Housing for a duct robot's camera and regulator board; 150 a year; IP54.

Datum: bottom front edge, mid-width; y rearward, z up.
- Deck below: M3 threads at x ±13.5, y 13 and 96. A lead slot, 20 × 6.5, at x 6, y 57. Foam 1.5 thick seals the joint at 1.0.
- Lens hood: M32 × 1 in the front face, z 20.
- Tether socket: 16.2 hole in the rear face, y 108, z 23.
- Lid: folded sheet, 44 wide inside, its top's underside at z 42. M3 screws from both sides at y 13 and 95, z 13 and 27, with 0.6 play in its holes. Its 3 mm foam must be held at 1.9.
- Inside, at z 8: camera bracket, 33 wide, M3 at x ±4.5, y 37; board, 32 wide, M3 at x ±12.3, y 84.5.
- The hood takes knocks.

Threads in three walls and the floor, and two sealed joints, call for one solid piece, so I mill a tub from 6061 plate, 43.6 × 108 × 42, and anodise it.

The side and rear walls are 4 mm. The front is 5, which holds five turns of M32 × 1 thread. Inner corners have a 5.5 radius, so a stout cutter reaches the floor 39 mm down.

The floor is 3 mm thick. Two cross rails are left standing up to z 8 where bracket and board screw down, which gives their threads depth.

The lid lands on a 1.5 mm strip at each end. Between these strips the rim is 1.9 lower, so metal keeps the foam from being squeezed further. It does not keep the lid from rising: the play of the side screws would let the foam lift it by 0.3, to 2.2. So the lid must be pressed down on both strips while these screws are tightened; their grip then holds the foam at 1.9.

Underneath, a groove 3.5 wide and 1.0 deep sets the squeeze of the deck's foam. The upper long edges are chamfered to clear the lid's bends.

The model, in CadQuery:

```python
"""Camera base. y = 0 lies 35 mm behind the front face, so y here is the brief's y less 35; x and z are the brief's."""

import cadquery as cq

CLEAR = {2: 2.4, 2.5: 2.9, 3: 3.4, 4: 4.5}  # clearance holes, ISO 273 medium
REBATE = 1
POCKET_R = 3
RISER_AT, RISER_L, RISER_W = (6, 22), 20, 6.5  # slot in deck and camera base that passes the eight-way plug
BOX_W, BOX_H, BOX_FRONT, BOX_REAR = 46, 43, -35, 73
COVER_T = 1
BASE_W, BASE_H = BOX_W - 2 * COVER_T - 0.4, BOX_H - COVER_T
SCREW_INSET, SCREW_ROWS = 13, (13, 27)
COVER_SCREWS = [(y, z) for y in (BOX_FRONT + SCREW_INSET, BOX_REAR - SCREW_INSET) for z in SCREW_ROWS]
BASE_WALL, FRONT_WALL, BASE_LAND, BASE_FLOOR, RAIL_H, BASE_R = 4, 5, 1.5, 3, 8, 5.5
ROOM_W, ROOM_FRONT, ROOM_REAR = BASE_W - 2 * BASE_WALL, BOX_FRONT + FRONT_WALL, BOX_REAR - BASE_WALL
BOX_MIDDLE, SEAT_L = (BOX_FRONT + BOX_REAR) / 2, BOX_REAR - BOX_FRONT - 2 * BASE_LAND
BASE_POCKETS = [(ROOM_W, ROOM_FRONT, -3), (ROOM_W, 7, 46), (17, 35, 64), (ROOM_W, 53, ROOM_REAR)]
BASE_SCREWS = [(x, y) for x in (-13.5, 13.5) for y in (-22, 61)]
BASE_CHAMFER = 0.8
COVER_SEAT = 1.9
FOOT_LAND, FOOT_GROOVE = 1, 3.5  # groove for the base gasket
SOCKET_Z, SOCKET_HOLE = 23, 16.2  # M12 A-coded panel socket with M16 x 1.5 shank, in the rear wall
LENS_Z = 20
HOOD_THREAD = 32
BRACKET_SCREWS = [(x, 2) for x in (-4.5, 4.5)]
REGULATOR_SCREWS = [(x, 49.5) for x in (-12.3, 12.3)]


def bays(rows, radius, z, height):
    """Rounded blocks on the centre line, each (width, from y, to y), standing on z."""
    blocks = cq.Workplane("XY")
    for width, start, end in rows:
        block = (
            cq.Workplane("XY", origin=(0, (start + end) / 2, z))
            .rect(width, end - start)
            .extrude(height)
            .edges("|Z")
            .fillet(radius)
        )
        blocks = blocks.union(block)
    return blocks


def riser():
    return cq.Workplane("XY", origin=(*RISER_AT, 0)).rect(RISER_L, RISER_W).extrude(BASE_FLOOR).edges("|Z").fillet(POCKET_R)


def foot_band(play=0):
    """The groove in the camera base's underside, or with some play the gasket that lies in it."""
    outer, inner = FOOT_LAND + play, FOOT_LAND + FOOT_GROOVE - play
    return bays([(BASE_W - 2 * outer, BOX_FRONT + outer, BOX_REAR - outer)], BASE_R - play, 0, REBATE).cut(
        bays([(BASE_W - 2 * inner, BOX_FRONT + inner, BOX_REAR - inner)], BASE_R - FOOT_GROOVE + play, 0, REBATE)
    )


base = (
    cq.Workplane("XY", origin=(0, BOX_MIDDLE, 0))
    .box(BASE_W, BOX_REAR - BOX_FRONT, BASE_H, centered=(True, True, False))
    .edges("|Y and >Z")
    .chamfer(BASE_CHAMFER)  # room for the cover's bends
)
base = base.cut(bays([(ROOM_W, ROOM_FRONT, ROOM_REAR)], BASE_R, RAIL_H, BOX_H))

# seat of the cover's gasket; the cover lands on both ends
base = base.cut(cq.Workplane("XY", origin=(0, BOX_MIDDLE, BASE_H)).rect(BOX_W, SEAT_L).extrude(-COVER_SEAT))
base = base.cut(bays(BASE_POCKETS, BASE_R, BASE_FLOOR, RAIL_H))

base = base.cut(
    cq.Workplane("XZ", origin=(0, BOX_FRONT, LENS_Z)).circle(HOOD_THREAD / 2).extrude(-(FRONT_WALL + BASE_R))
)
base = base.cut(cq.Workplane("XZ", origin=(0, BOX_REAR, SOCKET_Z)).circle(SOCKET_HOLE / 2).extrude(BASE_WALL))

base = base.cut(cq.Workplane("YZ").pushPoints(COVER_SCREWS).circle(3 / 2).extrude(BOX_W, both=True))
base = base.cut(cq.Workplane("XY").pushPoints(BASE_SCREWS).circle(CLEAR[3] / 2).extrude(BASE_H))
base = base.cut(cq.Workplane("XY").pushPoints(BRACKET_SCREWS + REGULATOR_SCREWS).circle(3 / 2).extrude(BASE_H))
base = base.cut(riser())
base = base.cut(foot_band())

result = base
```
